The lift chains of our forklift run over two sheaves at the top of the inner mast. Each sheave turns on a pin held at both ends, and I need the piece that holds one end.

Take the pin's axis as the datum. The underside of the steel mast head is 73 above it. The pin is 39.99 in diameter and must not turn; near each end it has a dimple 6.5 wide and 3 deep, facing forward, which should lie at the middle of your piece's thickness. The sheave is 136 in diameter and runs about 1 beside you, with a shim between.

A sheave carries 32 kN downwards with the rated load. Since the chain runs off centre, the busier end takes 19.4 kN, many times an hour. Keep the pin removable. Two sheaves a truck make 600 pieces a year.

The piece hangs from the mast head and is pulled straight down, so a flat lug in S355, laser cut and welded along its top edge, does the job. It is 12 thick and 100 wide, with its lower corners rounded to 45.

The bore is 40.5, so the pin slides in after welding. An M6 thread runs from the front edge into the bore at mid-thickness. Its set screw sinks into the pin's dimple, and the pin can neither turn nor wander.

That thread sets the weakest section. Beside the bore 29.75 of width remains, and the hole takes half its thickness: 9,700 N / (29.75 × 6) = 54 MPa on average. Where the hole meets the bore the stress peaks; I estimate 290 MPa there, below the 355 of the steel but still to be tested. A screw from below would weaken the steel on which the pin rests.

The part in OpenSCAD (millimetres):

```openscad
// Sheave lug.

$fn = 96;

HEAD_Z = 2181;
SHEAVE_Z = 2108;
SHEAVE_BEARING = [40, 68, 38];  // NNF 5008
SHEAVE_LUG_R = 50;
SHEAVE_LUG_T = 12;
CORNER_R = 45;
eps = 0.01;

module outline() {
    corner = SHEAVE_LUG_R - CORNER_R;
    hull() {
        for (x = [-corner, corner])
            translate([x, -corner])
                circle(CORNER_R);
        translate([-SHEAVE_LUG_R, -corner])
            square([2 * SHEAVE_LUG_R, HEAD_Z - SHEAVE_Z + corner]);
    }
}

difference() {
    rotate([90, 0, 0])
        linear_extrude(SHEAVE_LUG_T, center = true)
            outline();

    rotate([90, 0, 0])
        cylinder(d = SHEAVE_BEARING[0] + 0.5, h = SHEAVE_LUG_T + 2 * eps, center = true);

    translate([SHEAVE_LUG_R + eps, 0, 0])
        rotate([0, -90, 0])
            cylinder(d = 6, h = SHEAVE_LUG_R + eps);
}
```
